A moving cable has to be anchored on top of a travelling carriage, so that no pull gets to its solder joints. The cable is two flat ribbons, 12.7 mm wide, on a spring strip 13 mm wide. It runs on edge along your upright face, with its middle 11.3 mm above the pad you stand on.

Datum: the pad's top, that upright face, and the end where the cable leaves, in mm. A jaw, 27 long, 23.5 high and 7.5 thick, presses the cable against the face. Its three M2 x 12 screws are 3 from the end at heights 2.6 and 20.3, and 23.5 from the end at height 20.3. Its 3 mm peg, 23 from the end and 11.3 high, goes through the strip and 2 past your face.

The pad has two M3 threads, 10.5 behind the face, at 6 and 21 from the end. Behind the face, the pad ends at 22 and a bearing block stands at 28.5. Allow for an accidental tug of 30 N in any direction. Yearly need: 60.

Two faces at right angles do the job, so this is a plain L milled from cast PA6. The upright matches the jaw at 27 x 23.5 mm and is 5 mm thick. That gives the M2 screws a full 4.5 mm of thread after the 7.5 mm jaw. The lowest one runs into the foot.

A tug square to the face pulls the upright over. 30 N acts 7.3 mm above the foot's top: 220 Nmm on a section 27 x 5 mm is 2 MPa. The worst tug slants up and back over the foot. The cable is 10.5 mm in front of the foot's screws and 9.3 mm above the middle of its thickness, so 30 N has a lever of 14 mm, and 420 Nmm on the 20.2 x 4 mm that their holes leave is 8 MPa. Cast PA6 bears several times that even when moist, so it needs no rib.

The foot is 4 mm thick and reaches 28 mm back from the face. Two countersunk 3.4 mm holes keep the screw heads flush.

The jaw's peg enters a 3.2 mm hole, 2.5 deep, so it is held at both ends and the strip can't slip out endways. The upper corners have a 3 mm radius, and the upright's top edge at the back is rounded by 1.5 mm.

The model, in build123d:

```python
"""Cable clamp. The pad's top is at z = 35, the upright face at x = 71.5 with the foot toward +x, and the end where the cable leaves at y = 57."""

from build123d import *

PAD = 35
CLAMP_Y = (57, 84)
RIBBON_Z = 46.3
STRIP_X = 71.4
STRIP_T = 0.1
PEG_HOLE = 3.2
PEG_END = 4
FOOT_END = 99.5
FOOT_T = 4
UPRIGHT = 5
CLAMP_TOP = 58.5
CLAMP_R = 1.5
FOOT_SCREWS, JAW_SCREWS = [(82, 63), (82, 78)], [(60, 37.6), (60, 55.3), (80.5, 55.3)]
JAW_PEG = (CLAMP_Y[1] - PEG_END, RIBBON_Z)
JAW_PEG_L = 2
CLAMP_FACE = STRIP_X + STRIP_T
HEAD = {2: 3.8, 3: 5.6, 4: 7.5}  # DIN 963 countersunk heads
CLEAR = {2: 2.4, 2.5: 2.9, 3: 3.4, 4: 4.5, 6: 6.6}
UP = (Align.CENTER, Align.CENTER, Align.MIN)
CUT = Mode.SUBTRACT


def shape(*corners):
    """A face from corners (x, y) or (x, y, radius)."""
    with BuildSketch(mode=Mode.PRIVATE) as face:
        Polygon(*[c[:2] for c in corners], align=None)
        for x, y, radius in (c for c in corners if len(c) == 3):
            fillet(face.vertices().sort_by_distance((x, y, 0))[0], radius)
    return face.sketch


def prism(face, start, end, plane=Plane.XY, rounded=0, ends=(-1,)):
    """A face drawn on a plane and extruded between two offsets; the edges of the named ends may be rounded."""
    with BuildPart(mode=Mode.PRIVATE) as solid:
        with BuildSketch(plane.offset(start)):
            add(face)
        extrude(amount=end - start)
        if rounded:
            fillet([e for end in ends for e in solid.faces().sort_by(Axis((0, 0, 0), plane.z_dir))[end].edges()], rounded)
    return solid.part


def holes(places, way, d, depth, sink=0, pointed=False):
    """Cuts holes from the places along a direction, countersunk at 90 degrees to the diameter sink; a pointed one ends in the drill's cone."""
    with Locations(*[Plane(place, z_dir=way) for place in places]):
        Cylinder(d / 2, depth, align=UP, mode=CUT)
        if sink:
            Cone(sink / 2, d / 2, (sink - d) / 2, align=UP, mode=CUT)
        if pointed:
            with Locations((0, 0, depth)):
                Cone(d / 2, 0, 0.3 * d, align=UP, mode=CUT)


def on_z(points, z):
    return [(x, y, z) for x, y in points]


def on_x(points, x):
    return [(x, y, z) for y, z in points]


X = Vector(1, 0, 0)
Z = Vector(0, 0, 1)
FRONT = Plane.XZ  # offsets run toward -y


def clamp_outline():
    return shape((CLAMP_Y[0], PAD), (CLAMP_Y[1], PAD), (CLAMP_Y[1], CLAMP_TOP, 3), (CLAMP_Y[0], CLAMP_TOP, 3))


back = CLAMP_FACE + UPRIGHT
with BuildPart() as clamp:
    add(prism(shape((CLAMP_FACE, PAD), (FOOT_END, PAD), (FOOT_END, PAD + FOOT_T), (back, PAD + FOOT_T), (back, CLAMP_TOP, CLAMP_R), (CLAMP_FACE, CLAMP_TOP)), -CLAMP_Y[1], -CLAMP_Y[0], FRONT))
    add(prism(clamp_outline(), CLAMP_FACE, FOOT_END, Plane.YZ), mode=Mode.INTERSECT)
    holes(on_z(FOOT_SCREWS, PAD + FOOT_T), -Z, CLEAR[3], FOOT_T, HEAD[3])
    holes(on_x(JAW_SCREWS, CLAMP_FACE), X, 2, 6)
    holes(on_x([JAW_PEG], CLAMP_FACE), X, PEG_HOLE, JAW_PEG_L + 0.5)

result = clamp.part
```
